We need the lower half of a gripper's cylinder, which also carries the gripper on its robot. Datum: robot face centre, z up.

- Piston: oval, 115.4 x 75.4, with a rubber seal; it lands at z 6 and rises 25.
- Upper housing: 154 x 100; joint at z 58.5, and at z 50 on two feet outside x ±56.5 (±64 near y 0).
- Two 6 mm dowels stand 9 out of the feet at x ±70, y 15. Their distance scatters by 0.06; the bore must still line up with the rod's bush above.
- Four M6 housing threads at ±51.5/±39.
- Air for the piston's underside comes down at x 41.5, y ±41.
- The robot face can also feed air without hoses, through M5 ports at x ±41.5, y -41, plugged when unused. The right one serves the piston's underside; the left one leads up through the joint to the room above the piston.
- Robot: four M10 at ±65/±35, or M8 from above through the same holes; two 14 mm sleeves on a diagonal. Some robots hold only the housing.
- Switch cables pass down the front.
- 6.5 bar, 5,000 N axial pull, 10 million cycles, 600 a year.

Pressure on every stroke, and a seal that must slide for years, ask for a strong alloy with a hard bore: 7075-T6, milled, hard anodised and lapped.

The bore is open at the top, so one set-up cuts it together with the dowel hole and slot that place it. The right dowel has a round hole. The left one has a slot 7 long and 6.04 wide, which takes up the scatter in distance and fixes only the angle.

The floor is 6 mm thick, down from the piston's landing plane. With no plate behind it, it bends at each stroke, so it meets the wall in R2. A 30° lead-in lets the seal enter uncut.

Air comes down 4.5 mm passages outside the bore. Two undercuts, 4 mm high and 1 mm above the floor, join the two at x 41.5 to it, made from inside with a 22 mm cutter. The third, at x -41.5, passes the bore by. The cable channel is 7.5 deep and leaves 4.5 mm of wall.

The model, in FreeCAD:

```python
"""Spring extension."""

import math
import FreeCAD as App
import Part
from FreeCAD import Vector

# Threads: major diameter, pitch, core diameter
M5 = (5, 0.8, 4.2)
M10 = (10, 1.5, 8.5)
LEAD_IN, SMALL_LEAD_IN = 0.5, 0.3
EDGE = 0.5
SEAM_EDGE = 0.3
SEAL_LEAD_IN_ANGLE = 30
WIDTH = 100
BLOCK_LENGTH = 154
FOOT_Z, JOINT_Z = 50, 58.5
TONGUE_LENGTH = 113
TONGUE_R, TONGUE_BLEND, TONGUE_PLAY = 44, 12, 0.15  # the raised part bulges round the bore
DOWEL_XY = [(x * 70, 15) for x in (1, -1)]
DOWEL_D = 6
DOWEL_IN_EXTENSION = 10
DOWEL_DRILL, REAM_SPARE = 5.8, 1
DOWEL_SLOT_LENGTH, DOWEL_SLOT_PLAY = 7, 0.04  # the slot points at the other dowel, and takes up the scatter of their distance
OVAL_X = 20  # from the middle to the centre of each round end
BORE_R, BORE_FLOOR_Z, BORE_LEAD_IN = 38, 6, 0.6  # hard-anodised, then lapped to Ra 0.3
BORE_ROOT = 2  # the radius between bore and floor, which the air bends at every stroke
PORT_X = 41.5
PLUG_THREAD_DEPTH = 6.5
PASSAGE_D = 4.5
PASSAGE_Y = 41
PASSAGE_Z = 8
A_PASSAGES = [(PORT_X, -PASSAGE_Y), (PORT_X, PASSAGE_Y)]
BASE_PORTS = [(PORT_X, -PASSAGE_Y), (-PORT_X, -PASSAGE_Y)]  # hose-free feed
PASSAGES = A_PASSAGES + BASE_PORTS[1:]
UNDERCUT_D, UNDERCUT_WIDTH, UNDERCUT_Z, UNDERCUT_REACH = 22, 4, 7, 7.5  # joins passage A to the bore
PASSAGE_ANGLE = math.atan2(PASSAGE_Y, PORT_X - OVAL_X)
UNDERCUT_R = BORE_R + UNDERCUT_REACH - UNDERCUT_D / 2
UNDERCUTS = [(OVAL_X + UNDERCUT_R * math.cos(PASSAGE_ANGLE), y * UNDERCUT_R * math.sin(PASSAGE_ANGLE)) for y in (-1, 1)]
MOUNT_X, MOUNT_Y = 65, 35
MOUNT_XY = [(x * MOUNT_X, y * MOUNT_Y) for x, y in ((1, 1), (-1, -1), (1, -1), (-1, 1))]
MOUNT_THREAD_DEPTH = 24
SEAT_D, SEAT_DEPTH = 14, 4.5
TIE_XY = [(x * 51.5, y * 39) for x in (1, -1) for y in (1, -1)]  # extension screws
TIE_CLEAR = 6.6
TIE_COUNTERBORE = 11
TIE_HEAD_Z = 6.3
SWITCH_WAY_WIDTH = 11.5
SWITCH_WAY_R = 3
CABLE_WAY_DEPTH = 7.5  # a switch slides up it into its slot
UP = Vector(0, 0, 1)
DOWN = Vector(0, 0, -1)


def at_height(spots, z):
    return [Vector(x, y, z) for x, y in spots]


def cut_all(body, tools):
    for tool in tools:
        body = body.cut(tool)
    return body


def holes(body, spots, face, d, depth, lead_in=0.0):
    """Round holes at spots, into a face that looks the given way."""
    inward = face * -1
    tools = [Part.makeCylinder(d / 2, depth, spot, inward) for spot in spots]
    if lead_in:
        tools += [Part.makeCone(d / 2 + lead_in, d / 2, lead_in, spot, inward) for spot in spots]
    return cut_all(body, tools)


def tapped(body, spots, face, thread, depth, drilled, lead_in=SMALL_LEAD_IN):
    """Tapped holes: the thread at its major diameter, and the core hole beyond it."""
    major, pitch, core = thread
    body = holes(body, spots, face, major, depth, lead_in)
    return holes(body, spots, face, core, drilled)


def reamed(body, spots, face, d, depth, lead_in):
    """Blind dowel holes, and the drilled hole beyond the reamer."""
    body = holes(body, spots, face, d, depth, lead_in)
    return holes(body, spots, face, DOWEL_DRILL, depth + REAM_SPARE)


def slot(centre, half, r):
    """A slot along x, with its round ends' centres half each way from the middle."""
    a = centre + Vector(half, -r, 0)
    b = centre + Vector(half, r, 0)
    c = centre + Vector(-half, r, 0)
    d = centre + Vector(-half, -r, 0)
    return Part.Wire([
        Part.Arc(a, centre + Vector(half + r, 0, 0), b).toShape(),
        Part.LineSegment(b, c).toShape(),
        Part.Arc(c, centre + Vector(-half - r, 0, 0), d).toShape(),
        Part.LineSegment(d, a).toShape(),
    ])


def oval(r, z):
    """The cylinder's section, with round ends of radius r."""
    return slot(Vector(0, 0, z), OVAL_X, r)


def tongue_outline(play=0.0, past=10):
    """The extension's raised part, which fills the recess between the housing's feet."""
    x, y = TONGUE_LENGTH / 2 - play, WIDTH / 2 + past
    r, blend = TONGUE_R - play, TONGUE_BLEND + play
    blend_x = x + blend
    blend_y = math.sqrt((r + blend) ** 2 - (blend_x - OVAL_X) ** 2)
    angle = math.atan2(blend_y, blend_x - OVAL_X)
    mid_x = blend_x - blend * math.cos(angle / 2)
    mid_y = blend_y - blend * math.sin(angle / 2)
    end_x, end_y = OVAL_X + r * math.cos(angle), r * math.sin(angle)
    edges = []
    for side in (1, -1):
        p = [Vector(side * px, side * py, 0) for px, py in (
            (x, -y), (x, -blend_y), (mid_x, -mid_y), (end_x, -end_y), (OVAL_X + r, 0),
            (end_x, end_y), (mid_x, mid_y), (x, blend_y), (x, y), (-x, y))]
        edges += [
            Part.LineSegment(p[0], p[1]).toShape(),
            Part.Arc(p[1], p[2], p[3]).toShape(),
            Part.Arc(p[3], p[4], p[5]).toShape(),
            Part.Arc(p[5], p[6], p[7]).toShape(),
            Part.LineSegment(p[7], p[8]).toShape(),
            Part.LineSegment(p[8], p[9]).toShape(),
        ]
    return Part.Wire(edges)


def dowel_slot(z, wider=0.0):
    """The left dowel's slot, in the extension's step."""
    x, y = DOWEL_XY[1]
    width = DOWEL_D + DOWEL_SLOT_PLAY
    return slot(Vector(x, y, z), (DOWEL_SLOT_LENGTH - width) / 2, width / 2 + wider)


def edges_at(shape, z):
    return [e for e in shape.Edges if abs(e.CenterOfMass.z - z) < 0.001]


tongue = Part.Face(tongue_outline(TONGUE_PLAY)).extrude(Vector(0, 0, JOINT_Z))
tongue = tongue.makeChamfer(LEAD_IN, edges_at(tongue, JOINT_Z))
corner = Vector(-BLOCK_LENGTH / 2, -WIDTH / 2, 0)
block = Part.makeBox(BLOCK_LENGTH, WIDTH, FOOT_Z, corner)
outline = Part.makeBox(BLOCK_LENGTH, WIDTH, JOINT_Z, corner)
outline = outline.makeChamfer(SEAM_EDGE, edges_at(outline, JOINT_Z))
outline = outline.makeChamfer(EDGE, edges_at(outline, 0))
extension = tongue.fuse(block).removeSplitter().common(outline).removeSplitter()

# The piston's bore, with a radius at its floor and a 30 degree lead-in for its seal
bore = Part.Face(oval(BORE_R, BORE_FLOOR_Z)).extrude(Vector(0, 0, JOINT_Z))
bore = bore.makeFillet(BORE_ROOT, edges_at(bore, BORE_FLOOR_Z))
lead_in_depth = BORE_LEAD_IN / math.tan(math.radians(SEAL_LEAD_IN_ANGLE))
bore_lead_in = Part.makeLoft([oval(BORE_R, JOINT_Z - lead_in_depth), oval(BORE_R + BORE_LEAD_IN, JOINT_Z)], True, True)
extension = cut_all(extension, [bore, bore_lead_in])

# Air passages down to the undercuts and to the base ports
extension = holes(extension, at_height(PASSAGES, JOINT_Z), UP, PASSAGE_D, JOINT_Z - PASSAGE_Z)
extension = holes(extension, at_height(UNDERCUTS, UNDERCUT_Z), DOWN, UNDERCUT_D, UNDERCUT_WIDTH)
extension = tapped(extension, at_height(BASE_PORTS, 0), DOWN, M5, PLUG_THREAD_DEPTH, UNDERCUT_Z + UNDERCUT_WIDTH)

# Dowels and screws to the housing, and the mounting face
extension = reamed(extension, at_height(DOWEL_XY[:1], FOOT_Z), UP, DOWEL_D, DOWEL_IN_EXTENSION, LEAD_IN)
extension = holes(extension, at_height(DOWEL_XY[1:], FOOT_Z), UP, DOWEL_DRILL, DOWEL_IN_EXTENSION + REAM_SPARE)
dowel_way = Part.Face(dowel_slot(FOOT_Z - DOWEL_IN_EXTENSION)).extrude(Vector(0, 0, DOWEL_IN_EXTENSION))
dowel_lead_in = Part.makeLoft([dowel_slot(FOOT_Z - LEAD_IN), dowel_slot(FOOT_Z, LEAD_IN)], True, True)
extension = cut_all(extension, [dowel_way, dowel_lead_in])
extension = holes(extension, at_height(TIE_XY, 0), DOWN, TIE_CLEAR, JOINT_Z)
extension = holes(extension, at_height(TIE_XY, 0), DOWN, TIE_COUNTERBORE, TIE_HEAD_Z)
extension = tapped(extension, at_height(MOUNT_XY, 0), DOWN, M10, MOUNT_THREAD_DEPTH, FOOT_Z)
extension = holes(extension, at_height(MOUNT_XY[:2], 0), DOWN, SEAT_D, SEAT_DEPTH, SMALL_LEAD_IN)

# Channel for the switches' cables
channel = Part.makeBox(SWITCH_WAY_WIDTH, 2 * CABLE_WAY_DEPTH, JOINT_Z,
                       Vector(-SWITCH_WAY_WIDTH / 2, -WIDTH / 2 - CABLE_WAY_DEPTH, 0))
channel = channel.makeFillet(SWITCH_WAY_R, edges_at(channel, JOINT_Z / 2))
extension = extension.cut(channel)

result = extension.removeSplitter()
Part.show(result)
```
